Foot of a floor-mounted robot; it carries the slewing reducer. Datum: floor z=0, slew axis x=y=0, front −y. Sizes in mm.
- Floor plate: M20 at (±335,±305) and (±280,±335); 12 mm pins at (±340,−262).
- Reducer: Ø310 carrier seated at z=140, twelve M16 on Ø250 from below (first at 15°), 10 mm pin at (125,0). Its case turns at z=148–290, Ø380 and from z=260 Ø440, under a Ø580 disc, whose zero dot lies at the back.
- Cable pipe from below: Ø110 bore, face z=114, four M6 on Ø126 at 45°. Grease elbow M8 at (0,87).
- Stop post: Ø40 spigot, 60 deep, M12 below; at (−259,181), face z=221. It takes 25 kN, 92 up.
- Connector panel: face y=372, window 396×124 centred at z=134, M6 at x=±70,±208 and ±73 in height. Earth cable: M8 in the same face at x=234, z=134.
- 23 kN·m overturning, 7.8 kN·m slewing; slung with the robot, 1,360 kg.
- IP65, also from below; inside 900 square; 200 a year.

The reducer sits low while the turning case needs room above it, so I hang a bowl from a deck at z=215 and seat the carrier on its floor, 26 mm thick. The well leaves 8 mm round the case and ends 4 mm under the disc. Without a drain, water that gets in under the disc could stand up to 146 mm deep over the reducer's seal, and seep past the M16 bolts into the base. So an 8 mm hole at x=0, z=145 is drilled from the notch in front through to the well. It leaves 1 mm of water on the floor, 4 mm below the top of the rim round the carrier, and a Ø30 boss keeps 11 mm of iron under it.

At 200 a year this shape suits a sand casting in ductile iron, poured upside down round one core. Walls are mostly 14 mm, with 1.5° of draft and 4 mm of stock on machined faces.

The foot is 750 mm square and 34 mm high, spot-faced to 32 under the bolts. At 23 kN·m to one side the outermost bolts take 23,000 × 0.335 / 0.762 = 10.1 kN each, and toward a corner one takes about 13 kN. A slot takes the reducer's pin, since the Ø310 seat already centres it. The stop post gets a deep boss of its own, and four M20 threads in the deck take eyebolts. Where that boss, Ø78 in the core, reaches under the connector box, it runs right up to the ceiling at z=217: if it ended 4 mm short, the core would get a fin too thin to cast round, and the milled face would leave only 4 mm of iron over it. It meets the ceiling on a 20 mm fillet. With a sharp corner there, only 5 mm of iron would be left at the edge of the milled face; the fillet makes it 13 mm. Underneath, a ledge 12 mm above the floor takes a gasketed cover, so its screws stay clear of the floor.

The part in build123d (millimetres):

```python
"""Base."""

import math
from functools import cache
from typing import NamedTuple
from build123d import *

DRAFT = 1.5                            # on cast walls
STOCK = 4                              # on cast faces that are machined
LEAD_IN = 1                            # chamfer at the mouth of a seat
SLIP = 0.04                            # comes off a spigot or shaft that is pushed in by hand
SLOT_PLAY = 1                          # at each end of a dowel's slot
SPIGOT_GLAND = {2: (3, 1.5), 3: (3.6, 2.4)}      # width and depth of an O-ring's groove round a spigot, by its cord
PITCH = {3: 0.5, 4: 0.7, 5: 0.8, 6: 1, 8: 1.25, 10: 1.5, 12: 1.75, 16: 2, 20: 2.5, 36: 2}
TAP_DRILL = {3: 2.5, 4: 3.3, 5: 4.2, 6: 5, 8: 6.8, 10: 8.5, 12: 10.2, 16: 14, 20: 17.5, 36: 34}
CLEARANCE = {3: 3.4, 4: 4.5, 5: 5.5, 6: 6.6, 8: 9, 10: 11, 12: 13.5, 16: 17.5}
COUNTERBORE = {4: 8, 5: 10, 6: 11, 8: 15, 10: 18, 12: 20, 16: 26}
DRILL_POINT = 118
WAYS = {"+X": (1, 0, 0), "-X": (-1, 0, 0), "+Y": (0, 1, 0), "-Y": (0, -1, 0), "+Z": (0, 0, 1), "-Z": (0, 0, -1)}


def facing(way, x=0, y=0, z=0):
    """The plane through a point that looks along an axis."""
    return Plane((x, y, z), x_dir=(0, 1, 0) if "X" in way else (1, 0, 0), z_dir=WAYS[way])


def placed(*frames):
    """Frames and planes, one inside the other, as one location."""
    place = Location()
    for frame in frames:
        place *= frame.location if isinstance(frame, Plane) else frame
    return place


def polar(r, angle):
    return r * math.cos(math.radians(angle)), r * math.sin(math.radians(angle))


def circle_of(count, d, start=0):
    return [polar(d / 2, start + 360 * k / count) for k in range(count)]


def grid_of(us, vs):
    return [(u, v) for u in us for v in vs]


def oblong(u0, u1, v0, v1, r):
    return [(u0, v0, r), (u1, v0, r), (u1, v1, r), (u0, v1, r)]


def outline(corners, grow=0):
    """A sketch through corners (u, v) or (u, v, radius), moved outward by grow."""
    points = [Vector(c[0], c[1]) for c in corners]
    hand = math.copysign(1, sum(a.cross(b).Z for a, b in zip(points, points[1:] + points[:1])))
    bends = []
    for k, corner in enumerate(corners):
        into, away = (points[k] - points[k - 1]).normalized(), (points[(k + 1) % len(points)] - points[k]).normalized()
        turn = math.atan2(into.cross(away).Z, into.dot(away)) * hand
        outward = (into + away).normalized().cross(Vector(0, 0, hand))
        tip = points[k] + outward * (grow / math.cos(turn / 2))
        r = max(corner[2] + math.copysign(1, turn) * grow, 2) if len(corner) > 2 and corner[2] else 0
        leg = r * abs(math.tan(turn / 2))
        bends.append((tip - into * leg, tip - outward * math.copysign(r / math.cos(turn / 2) - r, turn), tip + away * leg))
    edges = []
    for (a, crown, b), (following, _, _) in zip(bends, bends[1:] + bends[:1]):
        edges += [Edge.make_three_point_arc(a, crown, b)] if (a - b).length > 1e-6 else []
        edges += [Edge.make_line(b, following)] if (b - following).length > 1e-6 else []
    return Face(Wire(edges))


def slab(plane, corners, height, draft=DRAFT, grow=0, edge=0):
    """An outline drawn out of its plane with draft; edge rounds the far rim."""
    far = plane.offset(height)
    with BuildPart() as body:
        if draft:
            loft([plane * outline(corners, grow), far * outline(corners, grow - abs(height) * math.tan(math.radians(draft)))], ruled=True)
        else:
            extrude(plane * outline(corners, grow), height, dir=plane.z_dir)
        if edge:
            fillet([e for e in body.edges() if abs(far.to_local_coords(e @ 0.5).Z) < 1e-4], edge)
    return body.part


def barrel(plane, corners):
    """A profile of corners (radius, height, rounding) turned about the plane's normal."""
    with BuildPart() as body:
        revolve(Plane.XZ * outline(corners), Axis.Z)
    return plane.location * body.part


def drum(plane, d, low, high, edge=0, draft=0):
    """A round boss or core on the plane's normal; it narrows toward high by its draft."""
    return barrel(plane, [(0, low), (d / 2, low), (d / 2 - abs(high - low) * math.tan(math.radians(draft)), high, edge), (0, high)])


def block(x0, x1, y0, y1, z0, z1):
    return Solid.make_box(x1 - x0, y1 - y0, z1 - z0, Plane((x0, y0, z0)))


class Round(NamedTuple):
    """A turned shape about z: steps (d, from, to), or (d, from, to, d at the far end), outside and inside. Corners are chamfered, but for those of small holes."""
    outside: list
    inside: list = ()
    edge: float = 0.5

    def profile(self):
        run = lambda steps: [p for s in steps for p in ((s[0] / 2, s[1]), (s[-1 if len(s) > 3 else 0] / 2, s[2]))]
        ring = run(self.outside) + run(self.inside or [(0, self.outside[0][1], self.outside[-1][2])])[::-1]
        ring = [Vector(p) for k, p in enumerate(ring) if p != ring[k - 1]]
        points = []
        for k, p in enumerate(ring):
            into, away = p - ring[k - 1], ring[(k + 1) % len(ring)] - p
            c = min(self.edge, 0.4 * into.length, 0.4 * away.length)
            convex = into.normalized().cross(away.normalized()).Z > 0.9 and c > 0 and p.X > (7 if into.Y < 0 or away.Y < 0 else 0)
            points += [p - into.normalized() * c, p + away.normalized() * c] if convex else [p]
        return [(round(p.X, 4), round(p.Y, 4)) for p in points]

    def turn(self, mode=Mode.ADD):
        revolve(Plane.XZ * outline(self.profile()), Axis.Z, mode=mode)

    def solid(self):
        return barrel(Plane.XY, self.profile())

    def with_stock(self, outside=0, inside=0):
        """The same shape before it is ground."""
        return self._replace(outside=[(d + 2 * outside, *z) for d, *z in self.outside], inside=[(d - 2 * inside, *z) for d, *z in self.inside])


class Seat(NamedTuple):
    """A round face or bore, open by height above its floor. A fit is finished to H7 and has a lead-in."""
    floor: Plane
    d: float
    height: float
    fit: bool = False
    lead_in: bool = True

    def cut(self):
        r, h = self.d / 2, self.height
        mouth = [(r, h - LEAD_IN), (r + LEAD_IN, h)] if self.fit and self.lead_in else [(r, h)]
        add(barrel(self.floor, [(0, 0), (r, 0), *mouth, (0, h)]), mode=Mode.SUBTRACT)


class Pocket(NamedTuple):
    """A face, pocket or keyseat w by h with corners r, open by height above its floor."""
    floor: Plane
    w: float
    h: float
    r: float
    height: float

    def cut(self):
        extrude(self.floor * outline(oblong(-self.w / 2, self.w / 2, -self.h / 2, self.h / 2, self.r)), self.height, dir=self.floor.z_dir, mode=Mode.SUBTRACT)


class Slot(Pocket):
    """A pocket with round ends, whose flanks fit a dowel."""


class SpigotSeal(NamedTuple):
    """An O-ring in a groove round a spigot on z, which goes into a bore of diameter d."""
    d: float
    z: float
    cord: int = 3

    @property
    def bore(self):
        return round(2 * (self.d - SPIGOT_GLAND[self.cord][1] - self.cord)) / 2

    def step(self):
        width, depth = SPIGOT_GLAND[self.cord]
        return self.d - 2 * depth, self.z - width / 2, self.z + width / 2

    def grooved(self, d, low, high):
        """The steps of a turned spigot with this groove."""
        return (d, low, self.step()[1]), self.step(), (d, self.step()[2], high)

    def cut(self):
        Round([(self.d, *self.step()[1:])], [self.step()], 0).turn(Mode.SUBTRACT)

    def place(self):
        return Pos(0, 0, self.z)


class Holes(NamedTuple):
    """Holes at spots of a face: drilled to a point, "flat" bottomed, or "reamed"."""
    face: Plane
    spots: list
    d: float
    depth: float
    kind: str = "drilled"

    def cut(self):
        point = 0 if self.kind == "flat" else self.d / 2 / math.tan(math.radians(DRILL_POINT / 2))
        hole = barrel(Plane.XY, [(0, 0), (self.d / 2, 0), (self.d / 2, -self.depth), (0, -self.depth - point)])
        add([self.face.location * Pos(*spot) * hole for spot in self.spots], mode=Mode.SUBTRACT)


class Taps(NamedTuple):
    """Tapped holes, drilled three pitches deeper than their thread."""
    face: Plane
    spots: list
    size: int
    depth: float
    fine: float = 0      # the pitch, if it is not the coarse one

    def pitch(self):
        return self.fine or PITCH[self.size]

    def drill(self):
        return round(self.size - self.fine, 1) if self.fine else TAP_DRILL[self.size]

    def drilled(self):
        return self.depth + 3 * self.pitch()

    def cut(self):
        r, core = self.size / 2, self.drill() / 2
        point = core / math.tan(math.radians(DRILL_POINT / 2))
        hole = barrel(Plane.XY, [(0, 0), (r, 0), (r, -self.depth), (core, -self.depth), (core, -self.drilled()), (0, -self.drilled() - point)])
        add([self.face.location * Pos(*spot) * hole for spot in self.spots], mode=Mode.SUBTRACT)

    def threads(self):
        end = lambda spot, z: [round(v, 3) for v in self.face.from_local_coords((*spot, z))]
        return [{"male": False, "d": self.size, "pitch": self.pitch(), "from": end(s, 0), "to": end(s, -self.depth)} for s in self.spots]


class Screws(NamedTuple):
    """A set of ISO 4762 screws of class 12.9, set with sealing thread locker. Their heads bear on seat, which looks at the driver; their thread begins grip further on."""
    seat: Plane
    spots: list
    size: int
    length: int
    grip: float

    def on(self, place):
        """The same screws, seen from the frame in which their piece stands at place."""
        return self._replace(seat=Plane(placed(place) * self.seat.location))

    def of(self, place):
        """The same screws, seen from a piece that stands at place."""
        return self.on(placed(place).inverse())

    def holes(self, past=0.5):
        return Holes(self.seat, self.spots, CLEARANCE[self.size], self.grip + past)

    def back_holes(self):
        """The same holes, drilled toward the heads."""
        return self._replace(seat=Plane(self.seat.offset(-self.grip).location * Rot(180, 0, 0)), spots=[(u, -v) for u, v in self.spots]).holes()

    def counterbores(self, depth):
        return Holes(self.seat.offset(depth), self.spots, COUNTERBORE[self.size], depth, "flat")

    def taps(self, depth=None):
        return Taps(self.seat.offset(-self.grip), self.spots, self.size, depth or self.length - self.grip + 2 * PITCH[self.size])


class Dowel(NamedTuple):
    """An ISO 2338 pin, two diameters long, that clocks a ring of screws. It is pressed halfway into the piece under face."""
    face: Plane
    spot: tuple
    d: int

    def on(self, place):
        return self._replace(face=Plane(placed(place) * self.face.location))

    def of(self, place):
        return self.on(placed(place).inverse())

    def hole(self):
        return Holes(self.face, [self.spot], self.d, self.d + 1, "reamed")

    def mating_hole(self):
        """The hole in the piece over face."""
        return Holes(Plane(self.face.location * Rot(180, 0, 0)), [(self.spot[0], -self.spot[1])], self.d, self.d + 1, "reamed")

    def mating_slot(self):
        """In place of that hole, a slot that points at the ring's axis: the pilot centres the ring, and the pin only clocks it."""
        outward, width = math.degrees(math.atan2(self.spot[1], self.spot[0])), self.d + SLIP
        floor = Plane(self.face.location * Pos(*self.spot, self.d + 1) * Rot(0, 0, outward) * Rot(180, 0, 0))
        return Slot(floor, self.d + 2 * SLOT_PLAY, width, width / 2, self.d + 1)

    def place(self):
        return self.face.location * Pos(*self.spot, -self.d)


def zero_mark(at):
    """A dot, drilled in a jig that is located by the dowel or its slot. With its axis at zero it lies beside the dot of the next link, and the encoder's own index does the rest."""
    return Holes(at, [(0, 0)], 4, 2)


def machine(features):
    """Cuts features from the part that is being built."""
    for feature in features:
        feature.cut()


class Elbow(NamedTuple):
    """A swivel elbow whose hose leaves along -x, at a height above its seat."""
    thread: int
    across: float
    height: float
    reach: float
    bore: float


AIR_ELBOW, WATER_ELBOW = Elbow(12, 17, 14, 22, 8), Elbow(8, 12, 10, 16, 5)


def port(at, depth, size=AIR_ELBOW):
    """A tapped port for a fitting of that size, and the passage behind it."""
    return [Taps(at, [(0, 0)], size.thread, 10), Holes(at, [(0, 0)], size.bore, depth)]


class Reducer(NamedTuple):
    carrier: float
    body: float
    flange: float
    length: float
    nose: float         # where the case begins
    flange_from: float
    flange_to: float
    tail: float         # the case behind its spigot
    bearing: tuple      # outside and width of the two main bearings
    input: Round
    ratio: float
    o_ring: tuple       # where it lies on the case's spigot, and its cord

    def seal(self):
        return SpigotSeal(self.body, *self.o_ring)

    def bearings(self):
        return self.nose + 8, self.length - self.bearing[1] - 2


SLEW_REDUCER = Reducer(310, 380, 440, 157, 8, 120, 150, 380, (354, 26), Round([(160, 32, 110), (150, 110, 168)], [(122, 32, 168)]), 35.6, (153.5, 2))
FOOT, FOOT_HIGH, FOOT_CORNER = 750, 34, 50
DECK_Z, WELL_Z, WELL_D = 215, 286, 500
BASE_WALL = 14
SKIRT_FOOT = [(372, -235, 50), (372, 235, 50), (0, 325, 600), (-372, 235, 50), (-372, -235, 50), (0, -325, 600)]
SKIRT_TOP = [(360, -165, 50), (360, 165, 50), (0, 290, 450), (-360, 165, 50), (-360, -165, 50), (0, -290, 450)]
PLINTH_Z, PLINTH_HALF, PLINTH_OUT = 125, 340, 4         # a step in the front of the skirt, and a notch over its middle
NOTCH = oblong(-75, 75, -FOOT / 2, -WELL_D / 2 - 6, 12)
BOX_HALF, BOX_Y, BOX_Z = 255, 376, 231                  # connector box at the back
FLOOR_HOLES = [(sx * x, sy * y) for sx in (1, -1) for sy in (1, -1) for x, y in ((335, 305), (280, 335))]
FLOOR_SEAT = FOOT_HIGH - 2
LOCATING_HOLES = Holes(facing("-Z"), grid_of((-340, 340), (262,)), 12, 20, "reamed")      # for the pins of the floor plate
EYEBOLT_TAPS = Taps(Plane.XY.offset(DECK_Z), grid_of((-322, 322), (-104, 104)), 20, 32)      # the robot is slung from four eyebolts
SLEW_SEAT_Z, SLEW_SEAT_UNDER = 140, 114
SLEW_AT = Plane.XY.offset(SLEW_SEAT_Z)
SLEW_BOLTS = Screws(facing("-Z", z=SLEW_SEAT_UNDER), circle_of(12, 250, 15), 16, 50, SLEW_SEAT_Z - SLEW_SEAT_UNDER)
SLEW_DOWEL = Dowel(facing("-Z"), (125, 0), 10)
DRAIN = Holes(facing("-Y", y=NOTCH[2][1], z=SLEW_SEAT_Z + 5), [(0, 0)], 8, 42)      # from the notch in front to the floor of the well
SLEW_INLET = (0, 87)
SLEW_INLET_AT = facing("-Z", *SLEW_INLET, SLEW_SEAT_UNDER)
PIPE_D = 110
PIPE_AT = Plane.XY.offset(SLEW_SEAT_UNDER)
PIPE_SCREWS = Screws(facing("-Z", z=-8), circle_of(4, 126, 45), 6, 20, 8)
STOP_ANGLE, STOP_R, STOP_FOOT_Z = 145, 316, DECK_Z + 6
STOP_SPIGOT, STOP_SUNK, STOP_THREAD, STOP_TAIL = 40, 60, 12, 18
STOP_AT = facing("+Z", *polar(STOP_R, STOP_ANGLE), STOP_FOOT_Z)
STOP_TAP = Taps(STOP_AT.offset(-STOP_SUNK), [(0, 0)], STOP_THREAD, STOP_TAIL + 3)
INDEX_R = 290                                           # the lug at the back that bears the zero mark of axis 1
PANEL_AT = facing("+Y", y=BOX_Y - 4, z=134)
PANEL_T = 4
GASKET_T = 1.6
WINDOW_W, WINDOW_H = 396, 124
LEDGE_Z, LEDGE_TOP, LEDGE_W = 12, 28, 26
HATCH_L, HATCH_W, HATCH_T = 654, 454, 3
HATCH_AT = facing("-Z", z=LEDGE_Z)
HATCH_OPENING = oblong(LEDGE_W - HATCH_L / 2, HATCH_L / 2 - LEDGE_W, LEDGE_W - HATCH_W / 2, HATCH_W / 2 - LEDGE_W, 30)
HATCH_SCREWS = Screws(Plane.XY.offset(GASKET_T + HATCH_T), [*grid_of(range(-285, 286, 114), (-214, 214)), *grid_of((-314, 314), range(-165, 166, 110))], 6, 12, GASKET_T + HATCH_T)
PANEL_SCREWS = Screws(Plane.XY.offset(GASKET_T + PANEL_T), grid_of((-208, -70, 70, 208), (-73, 73)), 6, 16, GASKET_T + PANEL_T)
BASE_CUTS = [
    Pocket(facing("-Z"), FOOT + 60, FOOT + 60, 30, STOCK + 1),
    Pocket(HATCH_AT, HATCH_L + 6, HATCH_W + 6, 25, LEDGE_Z), HATCH_SCREWS.on(HATCH_AT).taps(), LOCATING_HOLES,
    Seat(facing("-Z", z=SLEW_SEAT_UNDER), 298, STOCK + 1), *port(SLEW_INLET_AT, SLEW_SEAT_Z + STOCK - SLEW_SEAT_UNDER, WATER_ELBOW),
    Seat(facing("-Z", z=SLEW_SEAT_Z + 1), PIPE_D, SLEW_SEAT_Z + 1 - SLEW_SEAT_UNDER, True),
    SLEW_BOLTS.holes(STOCK + 1), PIPE_SCREWS.on(PIPE_AT).taps(), Holes(facing("-Z"), FLOOR_HOLES, 24, FOOT_HIGH + 1),
    Seat(SLEW_AT.offset(5), 340, STOCK + 1),
    Seat(SLEW_AT, SLEW_REDUCER.carrier, 5, True), SLEW_DOWEL.on(SLEW_AT).mating_slot(),
    Holes(Plane.XY.offset(FOOT_HIGH + 1), FLOOR_HOLES, 42, FOOT_HIGH + 1 - FLOOR_SEAT, "flat"),
    Seat(STOP_AT, 72, 12), Seat(STOP_TAP.face, STOP_SPIGOT, STOP_SUNK, True), STOP_TAP, EYEBOLT_TAPS, DRAIN,
]
PANEL_FACE = Pocket(facing("+Y", y=PANEL_AT.origin.Y, z=144), 2 * BOX_HALF + 20, 192, 0, 10)
EARTH_LUG = (8.4, 16, 2)
EARTH_SCREW = Screws(Plane.XY.offset(EARTH_LUG[2]), [(234, 0)], 8, 12, EARTH_LUG[2])
PANEL_TAPS = [screws.on(PANEL_AT).taps() for screws in (PANEL_SCREWS, EARTH_SCREW)]
BASE_MARK = zero_mark(facing("+Y", 0, INDEX_R, WELL_Z - 8))


@cache
def base_body():
    with BuildPart() as body:
        add(slab(Plane.XY.offset(-STOCK), oblong(-FOOT / 2, FOOT / 2, -FOOT / 2, FOOT / 2, FOOT_CORNER), FOOT_HIGH + STOCK, edge=5))      # foot
        with BuildPart() as skirt:
            loft([Plane.XY.offset(FOOT_HIGH - 8) * outline(SKIRT_FOOT, -2), Plane.XY.offset(DECK_Z) * outline(SKIRT_TOP)], ruled=True)
            fillet(skirt.edges().group_by(Axis.Z)[-1], 12)
        with BuildPart():      # plinth
            loft([Plane.XY.offset(FOOT_HIGH - 8) * outline(SKIRT_FOOT, PLINTH_OUT - 2), Plane.XY.offset(DECK_Z) * outline(SKIRT_TOP, PLINTH_OUT)], ruled=True)
            add(slab(Plane.XY, oblong(-PLINTH_HALF, PLINTH_HALF, -FOOT / 2, -150, 0), PLINTH_Z), mode=Mode.INTERSECT)
        add(slab(Plane.XY.offset(-STOCK), oblong(-BOX_HALF, BOX_HALF, 130, BOX_Y + 4, 16), BOX_Z + STOCK, draft=1.2, edge=6))      # connector box
        # The well round the reducer, the boss of the stop, and the index lug
        add(barrel(Plane.XY, [(0, DECK_Z - 5), (WELL_D / 2 + 12, DECK_Z - 5), (WELL_D / 2 + 2, DECK_Z + 14, 20), (WELL_D / 2, WELL_Z, 4), (0, WELL_Z)]))
        add(drum(STOP_AT, 73, -90, STOCK, draft=DRAFT))
        add(slab(Plane.XY.offset(WELL_Z), oblong(-9, 9, WELL_D / 2 - 10, INDEX_R, 4), BOX_Z - 4 - WELL_Z, draft=-DRAFT))
        add(slab(Plane.XY.offset(PLINTH_Z), NOTCH, DECK_Z + 20 - PLINTH_Z, draft=-DRAFT), mode=Mode.SUBTRACT)
    return body.part


@cache
def base_room():
    # A ledge runs round the opening underneath; a bowl hangs from the deck and carries the reducer
    well = SLEW_REDUCER.flange / 2 + 8
    with BuildPart() as room:
        loft([Plane.XY.offset(-STOCK) * outline(SKIRT_FOOT, -BASE_WALL), Plane.XY.offset(DECK_Z - BASE_WALL) * outline(SKIRT_TOP, -BASE_WALL)], ruled=True)
        add(slab(Plane.XY.offset(-STOCK), oblong(-BOX_HALF + 20, BOX_HALF - 20, 150, BOX_Y - 28, 16), BOX_Z + STOCK - BASE_WALL, draft=0, edge=6))
        add(slab(PANEL_AT.offset(-30), oblong(-WINDOW_W / 2, WINDOW_W / 2, -WINDOW_H / 2, WINDOW_H / 2, 12), 45, draft=0))
        add(barrel(Plane.XY, [(0, SLEW_SEAT_UNDER - STOCK), (143, SLEW_SEAT_UNDER - STOCK), (155, SLEW_SEAT_UNDER + 8), (well + 16, SLEW_SEAT_UNDER + 8, 30), (well + 16, WELL_Z), (0, WELL_Z)]), mode=Mode.SUBTRACT)
        add(slab(Plane.XY.offset(PLINTH_Z - BASE_WALL), NOTCH, DECK_Z - PLINTH_Z + BASE_WALL, draft=-DRAFT, grow=BASE_WALL), mode=Mode.SUBTRACT)
        # The stop's boss runs up into the connector box's ceiling on a fillet; a small boss keeps iron round the drain
        top = BOX_Z - BASE_WALL - STOP_FOOT_Z + 0.5      # just over that ceiling
        add(barrel(STOP_AT, [(0, -STOP_SUNK - 36), (39, -STOP_SUNK - 36, 6), (39, top, 20), (62, top), (62, 0), (0, 0)]), mode=Mode.SUBTRACT)
        add(drum(DRAIN.face, 30, -8, -32), mode=Mode.SUBTRACT)
        add([drum(Plane((*spot, DECK_Z)), 48, -8, -52, edge=6) for spot in EYEBOLT_TAPS.spots], mode=Mode.SUBTRACT)
        add(block(-FOOT, FOOT, -FOOT, FOOT, LEDGE_Z - STOCK, LEDGE_TOP) - slab(Plane.XY, HATCH_OPENING, FOOT_HIGH, draft=0), mode=Mode.SUBTRACT)
        add(barrel(Plane.XY, [(0, 50), (PIPE_D / 2 - STOCK, 50), (PIPE_D / 2 - STOCK, SLEW_SEAT_Z + STOCK), (150, SLEW_SEAT_Z + STOCK), (152, SLEW_SEAT_Z + 9), (166, SLEW_SEAT_Z + 9),
                              (174, SLEW_SEAT_Z), (well, SLEW_SEAT_Z, 16), (well, WELL_Z + 1), (0, WELL_Z + 1)]))
    return room.part


with BuildPart() as base:
    add(base_body())
    add(base_room(), mode=Mode.SUBTRACT)
    machine([*BASE_CUTS, PANEL_FACE, *PANEL_TAPS, BASE_MARK])

result = base.part
```
